Arc gas leaves each pole of our 160 A breaker at the line end, above the cable. This part closes the arc chamber there. It must let the gas out through about 240 mm² but hold back flame and drops of molten metal when the breaker clears 35 kA.

It stands on the flat line strap; heights are from there. The chamber's side walls are drafted, 19.9 mm apart at the foot and 20.6 mm at 33 mm. The cover comes down to 33.2 mm. Behind the part is the outlet, 18.3 mm wide at the foot and 18.9 mm at the top, which ends under a lintel at 30 mm. The gas pushes the part against the outlet's edges. Between the arc chute and those edges there is 2.3 mm. It is dropped in from the front before the cover goes on. Three poles at 200,000 breakers make 600,000 a year.

Hot gas must pass and molten drops should not, so I use a slotted sheet instead of an open window. Vulcanised fibre stands the short blast and insulates, and a steel-rule die cuts outline and slots together.

Four slots of 14 x 4.4 mm give about 240 mm². The strips between them are 3 mm high. The top slot ends 29.9 mm up, just below the lintel, so none of its area is masked, and the 3.1 mm strip above it rests against the lintel.

The sides widen from 19.7 mm at the foot to 20.3 mm at the top, following the chamber's draft. A parallel sheet of 19.7 mm would overlap the outlet's edges by only 0.4 mm at the top. This shape overlaps them by about 0.7 mm on each side all the way up, and the gas presses it against them. At 2 mm thick it drops freely into the 2.3 mm space, and the cover keeps it down.

The model, in CadQuery:

```python
"""Vent baffle."""

import cadquery as cq

ARC_ROOM = 20.4
ARC_TOP = 56
PAD_Z = 23
FIBRE_W = 19.7
BAFFLE_T = 2


def mirrored(half):
    """The corners of a symmetric outline from those of its right half."""
    return half + [(-x, y) for x, y in reversed(half)]


BAFFLE = mirrored([(FIBRE_W / 2, 0), (ARC_ROOM / 2 - 0.05, ARC_TOP - PAD_Z)])
VENTS = [(0, 5.3 + 7.45 * k) for k in range(4)]

baffle = (
    cq.Workplane("XY")
    .workplane(offset=-BAFFLE_T / 2)
    .polyline(BAFFLE)
    .close()
    .pushPoints(VENTS)
    .rect(2 * 7, 2 * 2.2)
    .extrude(BAFFLE_T)
    .edges("|Z")
    .fillet(1)
)

result = baffle
```
